- Sliding backbone of a robot's wrap-round bumper: 15 mm of rearward travel. 2,000 a year.
- Datum: x from the middle, y rearward from the nose, z from the floor.
- Four 10 mm studs at x ±186, y 36 and 400, guide it between z 130.5 and 138.6; a 1.5 mm slide washer lies below.
- Plastic shell: screw bosses end at z 138, at x ±261, y -28 and x ±275, y 470.
- Four guard rollers: M6 axle screws at x ±248, y -64 and x ±252, y 440.
- Springs at x ±72, z 162 push forward from y 5; fitted length 44, up to 52 N each.
- Switches at x ±112, z 162 face rearward at y 15. Each needs steel 1 mm behind it that moves off in a bump.
- Fixed hangers at y 5 to 9, x ±59 to ±125, reach down to z 150; the bumper must come off forward past them.
- Push: 560 N at the front's middle. Splashes.

Springs, switches, rollers and shell all need one stiff part between them. A single 6 mm plate of S235 does it, laser cut as a horseshoe, bent and powder coated. It lies close behind the shell and takes its knocks.

Treated as a beam between the studs, the front bar sees 280 N x 166 mm = 46 N m where it is 31 mm deep. That gives 48 MPa.

The four slots are 10.8 mm wide and 25 mm long, so the studs themselves end the 15 mm stroke. The thickness leaves 0.6 mm of play under their shoulders.

Four tabs, 26 mm wide, bend up from the front bar's rear edge. Two take the springs at y -39. Two longer ones reach behind the switches and stand at y 16, so a bump carries them away. They end at z 169; lowered by 20 mm, they pass under the hangers. The rollers' M6 threads are cut in the plate.

CAD program (CadQuery, mm):

```python
"""Bumper carrier."""

import cadquery as cq

SIDES = (-1, 1)
BEND = 1.25  # inside bend radius, in sheet thicknesses


def both(*points):
    """Each point and its mirror image across x."""
    return [(s * p[0], *p[1:]) for p in points for s in SIDES]


ROLLERS = both((248, -64), (252, 440))
BUMPER_BOSSES = both((261, -28), (275, 470))
CARRIER_Z, CARRIER_TOP, BUMP = 132, 138, 15
CARRIER_PLAN = [(12, -95, 4), (20, -86, 4), (245, -86, 24), (269, -66, 20), (269, -14, 10), (244, 60, 30), (244, 386, 20), (272, 426, 10), (286, 482, 8),
                (210, 482, 4), (210, 458, 4), (168, 436, 6), (168, -22, 20), (142, -55, 10)]  # it lies close behind the shell and takes its knocks
STUDS = both((186, 36), (186, 400))
LUG_Y = -39
SPRING_X = 72
SWITCH_X = 112
LUG_HALF, LUG_TOP, FLAG_Y, FLAG_TOP = 13, 189, 16, 169
GUIDE_STUD_D = 10


def whole(half):
    """A closed outline from its half at +x."""
    return [*half, *((-u, v, r) for u, v, r in reversed(half))]


t, edge = CARRIER_TOP - CARRIER_Z, CARRIER_PLAN[-1][1]
inside, outside = BEND * t, (BEND + 1) * t

outline = whole(CARRIER_PLAN)
carrier = (
    cq.Workplane("XY", origin=(0, 0, CARRIER_Z))
    .polyline([(x, y) for x, y, _ in outline])
    .close()
    .extrude(t)
)
for x, y, r in outline:
    corner = cq.selectors.NearestToPointSelector((x, y, CARRIER_Z + t / 2))
    carrier = carrier.edges("|Z").edges(corner).fillet(r)

for x, y, z in both((SPRING_X, LUG_Y, LUG_TOP), (SWITCH_X, FLAG_Y + t, FLAG_TOP)):  # lugs for the springs, flags behind the switches
    lug = (
        cq.Workplane("YZ", origin=(x - LUG_HALF, 0, 0))
        .moveTo(edge - 2, CARRIER_Z)
        .lineTo(y - outside, CARRIER_Z)
        .tangentArcPoint((y, CARRIER_Z + outside), relative=False)
        .lineTo(y, z)
        .lineTo(y - t, z)
        .lineTo(y - t, CARRIER_TOP + inside)
        .tangentArcPoint((y - t - inside, CARRIER_TOP), relative=False)
        .lineTo(edge - 2, CARRIER_TOP)
        .close()
        .extrude(2 * LUG_HALF)
    )
    carrier = carrier.union(lug)

slot_width = GUIDE_STUD_D + 0.8
carrier = (
    carrier.copyWorkplane(cq.Workplane("XY", origin=(0, 0, CARRIER_TOP)))
    .pushPoints([(x, y - BUMP / 2) for x, y in STUDS])
    .slot2D(BUMP - 0.8 + slot_width, slot_width, 90)
    .cutBlind(-t)
    .pushPoints(BUMPER_BOSSES)
    .hole(5)
    .pushPoints(ROLLERS)
    .hole(6)
)

result = carrier
```
